A retaining piece for a robot's wrist joint, which needs to keep its bearing tight and its grease in.

- Bearing: crossed roller, 60 × 90 × 13 mm. The outer ring, from 75 mm outward, stands 0.1 mm proud of the housing. The inner ring turns and reaches out to 74 mm.
- Housing: round, 106 mm across, with twelve M3 threads on a 97 mm circle, the first at 15°.
- Shaft seal to be carried: 65 × 80 × 6 mm, concentric with the bearing.
- A rotating flange passes 9 mm in front of the bearing's face; nothing may touch it.
- Tilting moment on the joint: up to 130 N m.
- The joint's zero position must be readable on the rim at 180°.
- 2,000 a year, in dust and spatter.

Room in front is the tight limit. The ring is 8 mm high, which leaves 1 mm to the rotating flange, and the screw heads are sunk so that nothing stands out.

The seal takes 6 mm of that height in an 80 mm bore, with a 2 mm lip behind it. The lip opens at 76 mm, clear of the turning inner ring. Because the seal is smaller than the 90 mm bearing, the ring's full 8 mm section still presses on the outer part of the bearing.

Nothing on the ring centres it: its 3.4 mm holes let it sit 0.2 mm off the bearing's axis on the M3 screws, and the seal with it. So a stepped plug, 60 mm in the bearing and 80 mm in the seal's bore, holds it true while the screws are tightened; the seal is pressed in after that, before the shaft. Both steps are ground 0.02 mm under size, and the seal's bore is turned to H8, at most 0.046 mm over. That leaves the ring at most 0.02/2 + 0.066/2 = 0.043 mm off.

The bearing stands 0.1 mm proud, so the screws clamp it and not the housing. The gap that this leaves under the ring would let grease out and dust in, so it is closed with anaerobic flange sealant. The model below shows only the ring: the plug is a tool that comes out again, and the sealant is put on at assembly. A 130 N m tilt adds at most 4 × 130/(12 × 0.097) = 447 N to one M3, far below its preload.

Turned 6061-T6 is light at the end of the arm. A 3 mm notch in the rim marks zero.

CAD program (CadQuery, mm):

```python
"""J5 ring."""

import cadquery as cq

MARK = dict(d=3, long=4)  # two notches at each axis line up at its zero
CLEARANCE = {3: 3.4, 4: 4.5, 5: 5.5, 6: 6.6, 8: 9, 10: 11, 12: 13.5, 16: 17.5}
COUNTERBORE = {3: 6.5, 4: 8, 5: 9.5, 6: 11, 8: 14.5, 10: 17.5, 12: 20, 16: 27}

WRIST_R = 53
J5_SEAL = (65, 80, 6)
J5_RING = dict(od=2 * WRIST_R, h=8, lip=76, circle=97, screw=3, screws=12, start=15, mark=(-WRIST_R, 0))


def head_sink(screw):
    return screw + 0.2


# The seal's bore is H8. A stepped plug, 60 in the bearing and 80 in that bore, centres the ring while it is screwed down; then the seal is pressed in.
# Anaerobic flange sealant closes the gap under the ring.
size = J5_RING
seal = J5_SEAL

# Clamps a bearing's outer ring, and holds the lip seal.
piece = (
    cq.Workplane("XY")
    .circle(size["od"] / 2)
    .extrude(size["h"])
    .edges("%CIRCLE")
    .chamfer(0.5)
    .faces(">Z")
    .workplane()
    .hole(seal[1], seal[2])
    .faces(">Z")
    .workplane()
    .hole(size["lip"])
    .faces(">Z")
    .edges(cq.selectors.RadiusNthSelector(0))
    .chamfer(0.5)
)

piece = (
    piece.faces(">Z")
    .workplane(origin=(0, 0, size["h"]))
    .polarArray(size["circle"] / 2, size["start"], 360, size["screws"])
    .cboreHole(CLEARANCE[size["screw"]], COUNTERBORE[size["screw"]], head_sink(size["screw"]))
)

piece = (
    piece.faces(">Z")
    .workplane(origin=(0, 0, size["h"]))
    .pushPoints([size["mark"]])
    .circle(MARK["d"] / 2)
    .cutBlind(-MARK["long"])
)

result = piece
```
